- A wheel-hub motor's axle must neither turn nor slide in its aluminium mount. This part locks it.
- Datum: the axle's axis, at the middle of its flat.
- Axle: 30 mm across, with one flat 12.5 mm above the axis, 16.5 mm wide and 30.6 mm long between shoulders.
- Mount: a level seat 12.0 mm above the axis, beside the flat. It has four M6 tapped holes, ±21.5 mm across the axle and ±7 mm along it. Their screws are tightened to 7 N m, about 6 kN each.
- Torque: 100 N m peak, both ways; hold twice that.
- Fitted from above, inside a hull that breathes and may see dew.
- 800 a year; removed only when a motor is changed.

Four screws give 24 kN. Pressed on a flat whose edge is 8.3 mm off the axis, that holds 24,000 x 8.3 = 200 N m, the twofold margin asked for. The seat lies 0.5 mm below the flat, so a plain flat underside touches the axle first and all the force goes there.

The plate bridges the axle like a beam. Tightening alone gives 12 kN x (21.5 - 4.1) mm = 209 N m, which is 290 MPa in a section of 30 x 12 mm. Mild steel would yield, so it is C45.

Bright flat bar of 30 x 12 needs no milling. Its own sides fit between the flat's shoulders with 0.3 mm to spare at each, and stop the axle from sliding out. It is sawn to 60 mm, which leaves 5 mm beyond the 6.6 mm screw holes, then drilled in a jig, tumbled, and zinc plated against dew.

The model, in CadQuery:

```python
"""Torque plate. Four screws press it on the axle's flat, between whose shoulders it lies: 24 kN on a flat 16.6 wide hold 200 N m.
z = 0 is its underside, which lies on the flat, 12.5 above the axle's axis; x runs across the axle, and y along it"""

import cadquery as cq

SIDES = (-1, 1)
CLEAR = {3: 3.4, 4: 4.5, 5: 5.5, 6: 6.6, 8: 9}  # clearance holes, ISO 273
BOSS_D = 60
TORQUE_W = 30
TORQUE_T = 12
TORQUE_HOLES = [(u * 21.5, v * 7) for u in SIDES for v in SIDES]

plate = (
    cq.Workplane("XY")
    .rect(BOSS_D, TORQUE_W)
    .extrude(TORQUE_T)
    .faces(">Z")
    .workplane(origin=(0, 0, TORQUE_T))
    .pushPoints(TORQUE_HOLES)
    .hole(CLEAR[6])
)

result = plate
```
